At a robot's shoulders three things meet: the column from below, the body, which hangs here, and the bracket of the console above. Please design the piece that joins them.

Datum: the robot's axis at the level of the body's flat top, y rearward. The column's end, 80 x 40, is flush with that level at (0, 30) and has M8 threads at x ±20. It comes up through an opening in the body of 200 x 130 mm. The body has M4 inserts at (±115, ±55). The console's bracket stands on top, with M5 screws at (±85, −33) and (±85, 37). A 36 mm cable grommet for 5 mm plate goes at (0, −25).

A visitor leans on the console with 200 N straight down, 144 mm ahead of the axis. 150 a year.

Column and body end at the same level, so a flat plate joins them. The grommet asks for 5 mm, which also gives the M5 threads enough depth. It is laser cut from 5052 aluminium, tapped in a jig and anodised.

At 280 x 160 mm it covers the body's opening, and its straight sides lie 25 mm further out than the inserts' centres. Corners of 45 mm radius follow the rounded shoulders, and leave 16.7 mm from those centres to the edge.

The body and the column get clearance holes of 4.5 and 9 mm; the console's bracket gets threads, as nuts beneath it would be hard to reach.

The lean puts 200 x (144 + 37) / 70 = 517 N at the front pair of bracket screws, 43 mm ahead of the column's face. A strip 120 mm wide would carry that at 517 x 43 / (120 x 5² / 6) = 44 MPa, against a yield near 190.

The model, in CadQuery:

```python
"""Shoulder plate."""

import cadquery as cq

CLEAR = {2.2: 2.5, 3: 3.4, 4: 4.5, 5: 5.5, 6: 6.6, 8: 9}  # clearance holes


def pair(x, y=0):
    return [(x, y), (-x, y)]


def four(x, y, at=(0, 0)):
    return [(at[0] + i * x, at[1] + j * y) for j in (-1, 1) for i in (1, -1)]


NECK_INSERTS = four(115, 55)
DECK_T = 5
TRUNK_D = 36
NECK_TRUNK = (0, -25)
COLUMN_Y = 30
COLUMN_CORES = pair(20)
SHOULDER_RADII, SHOULDER_CORNER = (140, 80), 45
NECK_HAT_Y = 2
NECK_HAT_SCREWS = four(85, 35)
COLUMN_BOLTS = [(x, y + COLUMN_Y) for x, y in COLUMN_CORES]


def moved_by(places, at):
    return [(x + at[0], y + at[1]) for x, y in places]


SHOULDER_TAPS = {5: moved_by(NECK_HAT_SCREWS, (0, NECK_HAT_Y))}


def holes(d, at):
    """Cutters for round holes through the plate."""
    return cq.Workplane("XY").pushPoints(at).circle(d / 2).extrude(DECK_T)


plate = (
    cq.Workplane("XY")
    .box(2 * SHOULDER_RADII[0], 2 * SHOULDER_RADII[1], DECK_T, centered=(True, True, False))
    .edges("|Z")
    .fillet(SHOULDER_CORNER)
    .cut(holes(TRUNK_D, [NECK_TRUNK]))
    .cut(holes(CLEAR[8], COLUMN_BOLTS))
    .cut(holes(CLEAR[4], NECK_INSERTS))
)
for d, at in SHOULDER_TAPS.items():
    plate = plate.cut(holes(d, at))

result = plate
```
